- Joins four solar strings in the module's middle gap, two feeding the other two, and connects them to terminals in two junction boxes.
- Datum: the centre of the first 12 mm hole in the rear glass, at the height of the wires' rear surface. The second hole is at x = 367 mm.
- Cells begin 5 mm either side of the x axis. From both sides, 0.3 mm wires reach to 0.2 mm from the axis, 11.375 mm apart, between x = 4.9 and 360.1 mm.
- Terminal pads face rearward at a height of 10.47 mm. They start at x = 4.5 and 362.5 mm and run 5.5 mm or more toward each other.
- Another conductor shares each hole, beyond its centre; stay 2 mm short of that centre.
- The boxes are lowered over the conductor before it is joined to the pads.
- Current: 14.3 A, up to 17.9 A.
- Needed: 2,000,000 a year.

One strip can do the whole job if its ends turn up as tails, which saves a joint under the glass. I use tinned ETP copper, 6 × 0.3 mm. Six millimetres leaves 2 mm to the cells on each side and gives every wire 2.8 mm of lap. Current builds up toward the middle of the strip, so the loss is about 14.3² × 3.4 mΩ / 3 = 0.23 W.

The tails stand 361 mm apart, at x = 3 and 364 mm, just outside the last wires. They clear the pads' edges by 1.35 mm, so a box can drop over them while they are upright. They are then folded toward each other onto the pads, which gives 5 mm of solder lap.

The bends have a 0.5 mm radius at mid-thickness. Soft copper takes that, and it keeps the flat part long enough for the end wires.

The model, in OpenSCAD:

```openscad
// Link ribbon, with its tails folded. z points rearward.
// The origin is at mid-thickness of the strip and of the first tail:
// x = 3 mm from the hole's centre, and 0.15 mm rearward of the wires' rear surface.

$fn = 96;

LIP_T = 3.5;
GROOVE = 6;
GLASS_T = 2;
FILM_T = 0.5;
CELL_Z = LIP_T + GROOVE / 2;
REAR_Z = CELL_Z + FILM_T + GLASS_T;
CELL_T = 0.13;
CELL_GAP = 2;
CENTRE_GAP = 10;
WIRE_D = 0.3;
CENTRE_RIBBON_W = CENTRE_GAP - 2 * CELL_GAP;
RIBBON_T = 0.3;
RIBBON_R = 0.5;
TAIL_X = 3;
EXIT_X = 367;
BOND = 0.8;
BOX_Z = REAR_Z + BOND;
STRIP_T = 0.8;
STRIP_Z = 6.3;
PAD_END = 10;
WIRE_Z = (CELL_T + WIRE_D) / 2;
RIBBON_Z = CELL_Z - WIRE_Z + (WIRE_D + RIBBON_T) / 2;
LINK_L = EXIT_X - 2 * TAIL_X;
FOLD_H = BOX_Z + STRIP_Z + STRIP_T + RIBBON_T / 2 - RIBBON_Z;
FOLD_L = PAD_END - TAIL_X - 0.5;

eps = 0.01;

// Rounded rectangle on the ribbon's centre line, grown by d
module loop(d) {
    offset(r = RIBBON_R + d)
        translate([RIBBON_R, RIBBON_R])
            square([LINK_L - 2 * RIBBON_R, FOLD_H - 2 * RIBBON_R]);
}

// Side view: a closed loop, open at the top between the two folded tails
module profile() {
    difference() {
        loop(RIBBON_T / 2);
        loop(-RIBBON_T / 2);
        translate([FOLD_L, FOLD_H - RIBBON_T / 2 - eps])
            square([LINK_L - 2 * FOLD_L, RIBBON_T + 2 * eps]);
    }
}

rotate([90, 0, 0])
    linear_extrude(CENTRE_RIBBON_W, center = true)
        profile();
```
